Between a drone's body and each pair of sheet-metal legs sits a block that hangs the legs from the frame and clamps the thin belly shell on the way. Take the flat roof of the shell's pocket as z = 0, x forward, y across. The pocket is 28.8 x 76.8 mm. Through its roof come four M3 screws in 6 mm sleeves at (±8.5,±32), which go up into the frame. Under each screw's head lies a washer 9 mm across and 0.8 mm thick. The legs are one upright sheet across the aircraft, 2.66 mm thick, its top edge at z = −8.5 and its lower edge at −32.5, with M3 bolt holes at y ±18, z −17.5. A landing pushes the sheet up with 730 N; one on a single skid puts 255 N on one foot, 179 mm off centre. Light matters. We build 40 a year.

A straight landing is easy on this part: 730 N on 52 mm of sheet edge is 5.3 MPa, so sintered PA12 will do. I put 8.5 mm of it over the edge.

The sheet stands in a groove 3.06 mm wide in a rib 11 x 52 mm, with about 4 mm of nylon on each side for the two cross bolts and 4.3 mm below their holes. The rib's lower corners are rounded.

The one-sided landing sets the flange. It tries to lever two of the four screws out, so the flange is 6 mm thick and full width at its ends, where the screws are. Between them it is waisted to 12 mm beside the rib, which saves weight. I estimate 44 MPa at the ends, against 48 for the material: thin, and to be tested. The holes are 6.4 mm, so the sleeves pass through and take the screws' preload, under which nylon would creep.

CAD program (FreeCAD, mm):

```python
"""Gear saddle. Its flange's top is z = 0; the arch, which is the legs' sheet, stands in its groove."""

import FreeCAD as App
import Part
from FreeCAD import Vector

TUBE_Z = 154  # midway between the frame's two plates; this height, ARCH_TOP and SADDLE_BOLT_Z are counted from the aircraft's own zero
GAP = 35  # between the frame's two plates
PLATE_T = 2
FLOOR_Z = TUBE_Z - GAP / 2
UNDER_Z = FLOOR_Z - PLATE_T
PLAY = 0.4  # of a printed hole or pocket over what it takes
SPACER_D = 6  # outside of the sleeves round the four screws
ARCH_T = 2.66
ARCH_TOP = 124
SADDLE_SIZE, SADDLE_RIB, SADDLE_HOLES, SADDLE_BOLTS, SADDLE_BOLT_Z = (28, 76, 6), (11, 52), (17, 64), (-18, 18), 115
SADDLE_WAIST = (16, 42, 5)  # the flange's ends carry a landing on one skid; between them it is cut away beside the rib
ROOF_T = 2  # of the belly's pockets, which the saddles hold against the frame
M3_CLEAR = 3.4


def corners(size):
    return [(a * size[0] / 2, b * size[1] / 2) for a in (-1, 1) for b in (-1, 1)]


def box_down(length, width, height, x=0, top=0):
    """Box centred on (x, 0), hanging down from z = top."""
    return Part.makeBox(length, width, height, Vector(x - length / 2, -width / 2, top - height))


def rounded_box_down(length, width, radius, height, x=0):
    """Box hanging down from z = 0, its upright edges rounded."""
    box = box_down(length, width, height, x)
    upright = [e for e in box.Edges if abs(e.CenterOfMass.z + height / 2) < 1e-6]
    return box.makeFillet(radius, upright)


ROOF_Z = UNDER_Z - ROOF_T

flange_t = SADDLE_SIZE[2]
flange = rounded_box_down(*SADDLE_SIZE[:2], 3, flange_t)
cuts = [Part.makeCylinder((SPACER_D + PLAY) / 2, flange_t, Vector(x, y, -flange_t)) for x, y in corners(SADDLE_HOLES)]
cuts += [rounded_box_down(*SADDLE_WAIST, flange_t, x) for x in (-SADDLE_SIZE[0] / 2, SADDLE_SIZE[0] / 2)]
flange = flange.cut(cuts)

rib_h = ROOF_Z - SADDLE_BOLT_Z + 6
rib = box_down(*SADDLE_RIB, rib_h)
rib_ends = [
    e for e in rib.Edges
    if abs(e.CenterOfMass.z + rib_h) < 1e-6 and abs(abs(e.CenterOfMass.y) - SADDLE_RIB[1] / 2) < 1e-6
]
rib = rib.makeFillet(5, rib_ends)

saddle = flange.fuse(rib).removeSplitter()
saddle = saddle.cut(box_down(ARCH_T + PLAY, 60, 30, top=ARCH_TOP - ROOF_Z))
for y in SADDLE_BOLTS:
    saddle = saddle.cut(Part.makeCylinder(M3_CLEAR / 2, 20, Vector(-10, y, SADDLE_BOLT_Z - ROOF_Z), Vector(1, 0, 0)))

result = saddle
Part.show(result)
```
